Please design the side rail for the base of a wheeled machine stand. There are two per stand, so 400 a year.

Measure along the rail from its middle. A swivel caster sits under each end, at ±368.3 mm. Its M12 stem is 65 mm long and comes up through the rail to a 3 mm washer, 37 mm across, and a 14.4 mm high nut. A steel tube of 18 mm outside diameter stands round each stem inside the rail and takes the nut's squeeze. It has to go in from above. Two 45 mm square posts are welded on top at ±177.8 mm, and a 45 mm square cross beam is welded to the inner side at 0. Stock plugs reach 14 mm into the ends.

The worst load is 0.9 kN down, coming in from the cross beam. Dry hall, some knocks.

The rail is a beam on two casters, loaded in the middle: 450 N × 368 mm = 166 N m. Square tube of 45 × 1.6 mm in S235 has a section modulus of 3.7 cm³, so it sees about 45 MPa. The same 45 mm as the posts and cross beam gives flush faces to weld. It also leaves the stem long enough, since 45 + 3 + 14.4 = 62.4 mm of its 65.

The tube is sawn to 787.4 mm and drilled in a jig. At each stem the lower wall has a 13 mm hole, clearance for M12. The upper wall is opened to 18.5 mm, so that the 18 mm tube drops in and stands on the lower wall. The washer covers that hole.

The rail runs 25.4 mm past each stem. A plug 14 mm deep then ends 2.4 mm short of the inner tube. Powder coat goes on after welding.

The model, in CadQuery:

```python
"""Foot rail."""

import cadquery as cq

INCH = 25.4
BASE_TUBE = 45
CORNER_R = 3.5
WALL = 1.6
FOOT_RAIL_L = 31 * INCH
STEM_Y, STEM_HOLE = FOOT_RAIL_L / 2 - INCH, 13  # clearance for M12 caster stems
STEM_SPACER_D = 18
SPACER_PLAY = 0.5


def tube(size, wall, length, corner_r=CORNER_R):
    """Square tube along x."""
    bore = size - 2 * wall
    outer = cq.Workplane("YZ").rect(size, size).extrude(length / 2, both=True).edges("|X").fillet(corner_r)
    inner = cq.Workplane("YZ").rect(bore, bore).extrude(length / 2, both=True).edges("|X").fillet(corner_r - wall)
    return outer.cut(inner)


size = BASE_TUBE
length = FOOT_RAIL_L
bolt_x = STEM_Y
hole_d = STEM_HOLE
spacer_d = STEM_SPACER_D

result = (
    tube(size, WALL, length)
    .faces(">Z")
    .workplane(origin=(0, 0, size / 2))
    .rarray(2 * bolt_x, 1, 2, 1)
    .cboreHole(hole_d, spacer_d + SPACER_PLAY, 2 * WALL)
)
```
